Please design the main body of a six-wheeled pipe crawler. Datum: centre of the middle axle; x forward, y left, z up.

- Axles at x 0 and ±170, z 0. Each side's inner ball bearings, 28 across, sit at |y| 36 to 44.
- Gears run on both flanks between |y| 44 and 56: 35 across the tips on the axles, 48.8 on six 8 mm pins at x ±38.75, ±85 and ±131.25, z 7. Flat covers close them at |y| 56.
- Two motors, 42 across, lie inside along x, out to |x| 189, at |y| 6. Their brackets stand at z -13, |x| 23 to 48, |y| 25 to 34.
- A deck closes the top at z 40; end plates sit at x ±212.
- A fuse holder and the earth screw for the 120 V tether stand in the bay at z -13, x -178 to -134, y 25 to 34. The earth needs bare metal.
- A camera lift stands on the deck. Four of its M4 screws go on through the deck into the body, at x -66.5 and 8, |y| 50.55. A front guard is screwed on through the covers, at x 203, z 6 and 25.

The tail plate passes on a 2,940 N tether pull. Water or fill air presses with 1 bar. Keep the underside above z -30. We need 150 a year, in sewage.

Bearings, gear pins and sealing faces must hold their places to each other, so I make them all in one block: 6061-T6, milled from billet and black anodised. Anodising insulates, so the pad under the earth screw must be masked and stay bare. At 150 a year a casting tool wouldn't pay.

The bay is open at the top, 402 x 68, with 10.5 mm corners that a 20 mm cutter can follow down its 63 mm depth. It leaves a 4 mm floor, and beside the pads 8 mm corners, which need a 16 mm cutter. Under 1 bar that floor sees 0.5 x 0.1 x (68/4)² = 14 MPa, and the tether's pull adds little.

Between bay and gears stands a 10 mm wall, which holds the bearings and the pressed pins. The gear pocket follows the gears' tips with 0.7 mm to spare, and the metal left at each waist takes cover screws. Beside the pins, ring-shaped recesses save weight and leave a boss round each pin.

O-ring grooves run round the bay and both gear pockets. The brackets' pads are left standing in the bay, with reamed holes for dowels.

The model, in FreeCAD:

```python
"""Hull."""

import math
import FreeCAD as App
import Part
from FreeCAD import Vector

AXLE_PITCH = 170
AXLES = (-AXLE_PITCH, 0, AXLE_PITCH)
LINK_X = -48
PITCH = {2: 0.4, 2.5: 0.45, 3: 0.5, 4: 0.7, 5: 0.8, 6: 1, 8: 1}  # M8 is the fine thread
CLEAR = {2: 2.4, 2.5: 2.9, 3: 3.4, 4: 4.5, 5: 5.5}
GROOVE = {1: (1.5, 0.75), 1.5: (2, 1.15), 2: (2.5, 1.55)}  # O-ring cord: width and depth of its groove
BEARING = {"6001": (12, 28, 8), "6901": (12, 24, 6), "6902": (15, 28, 7), "6701": (12, 18, 4), "6806": (30, 42, 7)}
SLIP_FIT = 0.03
LEAD_IN = 0.5
PRESS_FIT = 0.03
DOWEL_D, DOWEL_L, DOWEL_PROUD = 3, 8, 2.5  # ISO 2338
HULL_X, HULL_END, HULL_Y, HULL_BOTTOM, HULL_TOP = 209, 212, 56, -27, 40
END_PAD_Y, FLUTE_Y, FLUTE_D, FLUTE_DEPTH, FLUTE_BOTTOM = 45, 37, 16, 2.4, -7  # a flute runs down each side of the nose plate, and ends round
BAY_X, BAY_Y, BAY_FLOOR, BAY_R = 201, 34, -23, 10.5
DECK_SEAM = (2 * BAY_X + 5, 2 * BAY_Y + 5, BAY_R + 2.5)
DECK_SCREWS = [(x, 49 * side) for x in (-190, -151, 66.5, 114, 168) for side in (1, -1)]  # outside the camera lift's arms, where a driver reaches them with the lift down
NOSE_CENTRE = 9
NOSE_SCREWS, NOSE_WIRES = [(-7, 31), (7, 31)], [(-15, 34.5), (15, 34.5)]
NOSE_DOWELS = [(-20, NOSE_CENTRE), (20, NOSE_CENTRE)]
TAIL_PORT_D = 20
TAIL_PORT_Z = 20
TAIL_SCREWS = [(y, z) for y in (-39, 39) for z in (-15, 28)]
TAIL_VALVE_Y = 23
FUSE_PAD = (-178, -134)
EARTH_X = -173.5
FUSE_X = -164
MODULE = 1.25
AXLE_TEETH = 26
IDLER_TEETH = 37
GEAR_FLOOR = 44
IDLER_STEP = MODULE * IDLER_TEETH
IDLER_RISE = math.sqrt((MODULE * (AXLE_TEETH + IDLER_TEETH) / 2) ** 2 - (AXLE_PITCH / 2 - IDLER_STEP) ** 2)
IDLERS = [(way * AXLE_PITCH / 2 + k * IDLER_STEP, IDLER_RISE) for way in (-1, 1) for k in (-1, 0, 1)]
IDLER_PIN_D = 8
IDLER_BOSS_D = 18
RECESS_D = 43.5
RECESS_WALL = 3
GEAR_ROOM, WAIST_R, GEAR_SEAM = 0.7, 6.5, 2
WAIST_H = math.sqrt((IDLER_STEP / 2 + MODULE + GEAR_ROOM + WAIST_R) ** 2 - (IDLER_STEP / 2) ** 2)
GUARD_Z = 15.5
SADDLE_X = 203
SADDLE_SPAN = 19
SADDLE_SCREWS = [(SADDLE_X, GUARD_Z + way * SADDLE_SPAN / 2) for way in (-1, 1)]
COVER_SCREWS = [*[(way * AXLE_PITCH / 2 + k * IDLER_STEP / 2, IDLER_RISE + up * WAIST_H) for way in (-1, 1) for k in (-1, 1) for up in (-1, 1)],
                (0, 28), (-SADDLE_X, -15), (SADDLE_X, -15)]
END_SCREWS = [(way * x, z) for way in (-1, 1) for x, z in SADDLE_SCREWS]
INNER_BEARING = 36
PINION_BEARINGS, MOTOR_FACE, PAD_Y, PAD_TOP, PAD_SCREW_Y = {"6902": 23, "6901": 37}, 48, 25, -13, 29.5
FOOT_T = 8
FOOT_SCREW_X = 8
FOOT_DOWEL = (5, 12)
BRACKET_FROM = 46.1
BRACKET_Y = (BRACKET_FROM + HULL_Y) / 2 - 0.5
THROUGH_SCREWS = (-18.5, 56)


def level(z):
    """A face that looks up; its points are x, y."""
    return lambda x=0, y=0: (Vector(x, y, z), Vector(0, 0, 1))


def flank(y, way):
    """A face that looks left (1) or right (-1); its points are x, z."""
    return lambda x=0, z=0: (Vector(x, y, z), Vector(0, way, 0))


def end(x, way=1):
    """A face that looks forward (or back); its points are y, z."""
    return lambda y=0, z=0: (Vector(x, y, z), Vector(way, 0, 0))


def on(face, points):
    return [face(*point) for point in points]


def both(points):
    """The points x, y and their mirror images across the middle plane, y 0."""
    return [(x, z * way) for x, z in points for way in (1, -1)]


def drill(places, d, depth):
    return [Part.makeCylinder(d / 2, depth, point, normal * -1) for point, normal in places]


def tap(places, m, depth):
    """A blind thread, with the core hole that runs on under it."""
    return drill(places, m - PITCH[m], depth + 1.6 * PITCH[m]) + drill(places, m, depth)


def countersink(places, d, head, through):
    return drill(places, d, through) + [Part.makeCone(head / 2, d / 2, (head - d) / 2, point, normal * -1) for point, normal in places]


def fit_bore(places, d, depth):
    """The bore for a bearing, bush, pin or spigot, with its lead-in."""
    return countersink(places, d, d + 2 * LEAD_IN, depth)


def ream(places, d, depth):
    """A blind reamed hole, with the drilled hole that runs on under it."""
    return drill(places, round(d - 0.25, 1), depth + 0.6) + drill(places, d, depth)


def dowel_holes(places, pressed):
    """A dowel is pressed into one piece, and slips into the other."""
    return ream(places, *((DOWEL_D - PRESS_FIT, DOWEL_L - DOWEL_PROUD) if pressed else (DOWEL_D + SLIP_FIT, DOWEL_PROUD + 0.3)))


def rounded(corners, z):
    """A level face; its corners are x, y and the radius that rounds them."""
    points = [Vector(x, y, z) for x, y, r in corners]
    bends = []
    for i, (x, y, r) in enumerate(corners):
        here = points[i]
        back = (points[i - 1] - here).normalize()
        ahead = (points[(i + 1) % len(points)] - here).normalize()
        half = back.getAngle(ahead) / 2
        reach = r / math.tan(half)
        middle = here + (back + ahead).normalize() * (r / math.sin(half) - r)
        bends.append((here + back * reach, middle, here + ahead * reach))
    edges = []
    for i, (start, middle, stop) in enumerate(bends):
        if corners[i][2] > 0:
            edges.append(Part.Arc(start, middle, stop).toShape())
        edges.append(Part.LineSegment(stop, bends[(i + 1) % len(bends)][0]).toShape())
    return Part.Face(Part.Wire(edges))


def oblong(z, length, width, radius, grow=0):
    x, y, r = length / 2 + grow, width / 2 + grow, radius + grow
    return rounded([(-x, -y, r), (x, -y, r), (x, y, r), (-x, y, r)], z)


def groove(outline, sizes, inward, cord):
    """An O-ring groove along outline(*sizes)."""
    width, depth = GROOVE[cord]
    band = outline(*sizes, grow=width / 2).cut(outline(*sizes, grow=-width / 2))
    return band.extrude(inward * depth)


def left(v):
    """The direction to the left of v, in a plane of x and z."""
    return Vector(-v.z, 0, v.x).normalize()


def gear_pocket(y, grow=0):
    """The room for one side's gear train: a circle round each gear, and a nose of metal at each waist."""
    gears = sorted([(x, 0, AXLE_TEETH) for x in AXLES] + [(x, z, IDLER_TEETH) for x, z in IDLERS])
    circles = [(Vector(x, y, z), MODULE * (count / 2 + 1) + GEAR_ROOM + grow) for x, z, count in gears]
    waist = WAIST_R - grow
    tour = circles + circles[-2:0:-1]  # out over the top, and back underneath
    noses = []
    for (a, ra), (b, rb) in zip(tour, tour[1:] + tour[:1]):
        span = b - a
        along = (span.Length ** 2 + (ra + waist) ** 2 - (rb + waist) ** 2) / (2 * span.Length)
        aside = math.sqrt((ra + waist) ** 2 - along ** 2)
        nose = a + span * (along / span.Length) + left(span) * aside
        start = a + (nose - a) * (ra / (ra + waist))
        stop = b + (nose - b) * (rb / (rb + waist))
        noses.append((start, nose - left(stop - start) * waist, stop))
    edges = []
    for i, (centre, r) in enumerate(tour):
        start, stop = noses[i - 1][2], noses[i][0]
        edges.append(Part.Arc(start, centre + left(stop - start) * r, stop).toShape())
        edges.append(Part.Arc(*noses[i]).toShape())
    return Part.Face(Part.Wire(edges))


def gear_seam(y, grow=0):
    return gear_pocket(y, GEAR_SEAM + grow)


def idler_recess(place, depth):
    """Lightens the wall beside an idler, and leaves a boss for its pin."""
    return drill([place], RECESS_D, depth)[0].cut(drill([place], IDLER_BOSS_D, depth)[0])


def bay_floor(z):
    """The plan of the bay below the pads on which motor brackets, fuse holder and earth screw stand."""
    def long_side(pads, side):
        corners = [(-BAY_X, side * BAY_Y, BAY_R)]
        for x1, x2 in pads:
            corners += [(x1, side * BAY_Y, 8), (x1, side * PAD_Y, 0), (x2, side * PAD_Y, 0), (x2, side * BAY_Y, 8)]
        return corners + [(BAY_X, side * BAY_Y, BAY_R)]

    motor_pads = [(way * PAD_X - PAD_L / 2, way * PAD_X + PAD_L / 2) for way in (-1, 1)]
    return rounded(long_side(motor_pads, -1) + long_side([FUSE_PAD, *motor_pads], 1)[::-1], z)


PAD_L = MOTOR_FACE - PINION_BEARINGS["6902"]
PAD_X = MOTOR_FACE - PAD_L / 2
FOOT_SCREWS, FOOT_DOWELS = both([(PAD_X - FOOT_SCREW_X, PAD_SCREW_Y), (PAD_X + FOOT_SCREW_X, PAD_SCREW_Y)]), both([(PAD_X, PAD_SCREW_Y)])
PAD_SCREWS, PAD_DOWELS = ([(way * x, y) for way in (-1, 1) for x, y in points] for points in (FOOT_SCREWS, FOOT_DOWELS))
FLUTES = both([(HULL_END + FLUTE_D / 2 - FLUTE_DEPTH, FLUTE_Y)])
DECK_THROUGH = both([(LINK_X + x, BRACKET_Y) for x in THROUGH_SCREWS])

height = HULL_TOP - HULL_BOTTOM
hull = Part.makeBox(2 * HULL_X, 2 * HULL_Y, height, Vector(-HULL_X, -HULL_Y, HULL_BOTTOM))
# raised faces for nose plate and tail plate
quarter = [(HULL_X, HULL_Y, 0), (HULL_X, END_PAD_Y + 5, BAY_R), (HULL_END, END_PAD_Y, 0)]
half = [(x, -y, r) for x, y, r in quarter] + quarter[::-1]
plan = rounded(half + [(-x, -y, r) for x, y, r in half], HULL_BOTTOM + 3)
hull = hull.fuse(plan.extrude(Vector(0, 0, height - 3))).removeSplitter()

top = level(HULL_TOP)
down = Vector(0, 0, -1)
hull = hull.cut(oblong(HULL_TOP, 2 * BAY_X, 2 * BAY_Y, BAY_R).extrude(down * (HULL_TOP - PAD_TOP)))
hull = hull.cut(bay_floor(PAD_TOP).extrude(down * (PAD_TOP - BAY_FLOOR)))
hull = hull.cut(groove(oblong, (HULL_TOP, *DECK_SEAM), down, 2))
hull = hull.cut(drill(on(top, FLUTES), FLUTE_D, HULL_TOP - FLUTE_BOTTOM))
hull = hull.cut([Part.makeSphere(FLUTE_D / 2, Vector(x, y, FLUTE_BOTTOM), Vector(0, 0, 1), -90, 0, 360) for x, y in FLUTES])
hull = hull.cut(tap(on(top, DECK_SCREWS + DECK_THROUGH), 4, 8.1))
hull = hull.cut(ream(on(level(PAD_TOP), PAD_DOWELS), FOOT_DOWEL[0] + SLIP_FIT, FOOT_DOWEL[1] - FOOT_T + 0.5))
hull = hull.cut(tap(on(level(PAD_TOP), [*PAD_SCREWS, (EARTH_X, PAD_SCREW_Y)]), 4, 9.2))
hull = hull.cut(tap([level(PAD_TOP)(FUSE_X, PAD_SCREW_Y)], 3, 6))

for side in (1, -1):
    face = flank(side * HULL_Y, side)
    inward = Vector(0, -side, 0)
    hull = hull.cut(gear_pocket(side * HULL_Y).extrude(inward * (HULL_Y - GEAR_FLOOR)))
    hull = hull.cut(groove(gear_seam, (side * HULL_Y,), inward, 1.5))
    floor = flank(side * GEAR_FLOOR, side)
    axles = [floor(x, 0) for x in AXLES]
    hull = hull.cut(fit_bore(axles, BEARING["6001"][1], GEAR_FLOOR - INNER_BEARING))
    hull = hull.cut(drill(axles, 24, GEAR_FLOOR - BAY_Y + 0.5))
    hull = hull.cut(fit_bore(on(floor, IDLERS), IDLER_PIN_D - PRESS_FIT, GEAR_FLOOR - BAY_Y))
    hull = hull.cut([idler_recess(place, GEAR_FLOOR - BAY_Y - RECESS_WALL) for place in on(floor, IDLERS)])
    hull = hull.cut(tap(on(face, COVER_SCREWS + END_SCREWS), 4, 7.7))

wall = HULL_END - BAY_X
hull = hull.cut(drill(on(end(HULL_END), NOSE_SCREWS), CLEAR[4], wall))
hull = hull.cut(drill(on(end(HULL_END), NOSE_WIRES), 3, wall))
hull = hull.cut(dowel_holes(on(end(HULL_END), NOSE_DOWELS), pressed=True))
hull = hull.cut(drill([end(-HULL_END, -1)(0, TAIL_PORT_Z)], TAIL_PORT_D, wall))
hull = hull.cut(drill([end(-HULL_END, -1)(-TAIL_VALVE_Y, TAIL_PORT_Z)], 4, wall + 1))  # air from the fill valve
hull = hull.cut(tap(on(end(-HULL_END, -1), TAIL_SCREWS), 5, 9))

result = hull.removeSplitter()
Part.show(result)
```
